A 7.5 kg battery pack in a mobile robot is held down by two steel straps, and one of these pads lies under each strap to keep the pack from rattling. The pack's flat top is 172 mm wide. The strap crosses it 2 mm above, is 24 mm wide and turns down 2 mm outside the pack's edges with an inner bend radius of 1.5 mm. The pad must take up that gap and press on the pack, also when a bump in a van throws the pack upward with its own weight. Indoor use, 300 a year.

A 2 mm gap that varies with the pack and the bends calls for something soft that starts thicker. I use 3 mm foam sheet, squeezed by a third once the strap is screwed down.

The pad is 152 x 22 mm. It stops 10 mm short of each edge of the pack, well clear of the strap's bends, and 1 mm inside each edge of the strap, so no foam shows or catches. A bump of 1 g puts 74 N on two pads of 3,340 mm² each, or 11 kPa, and the foam grade should be about that firm at this squeeze.

The outline is a plain rectangle with 2 mm corners, laser-cut from sheet. The pad is glued to the strap first, so both go on together.

The part in CadQuery (millimetres):

```python
"""Battery pad."""

import cadquery as cq

PLATE_Z, PLATE_T = 110, 4
BATTERY = (172, 296, 88)
STRAP_W = 24
SHEET_T = 2

PLATE_TOP = PLATE_Z + PLATE_T
BATTERY_Z = PLATE_TOP + SHEET_T

# 3 mm foam, squeezed to 2 under the strap
pad = (
    cq.Workplane("XY")
    .workplane(offset=BATTERY_Z + BATTERY[2] - 1)
    .rect(BATTERY[0] - 20, STRAP_W - 2)
    .extrude(3)
    .edges("|Z")
    .fillet(2)
)

result = pad
```
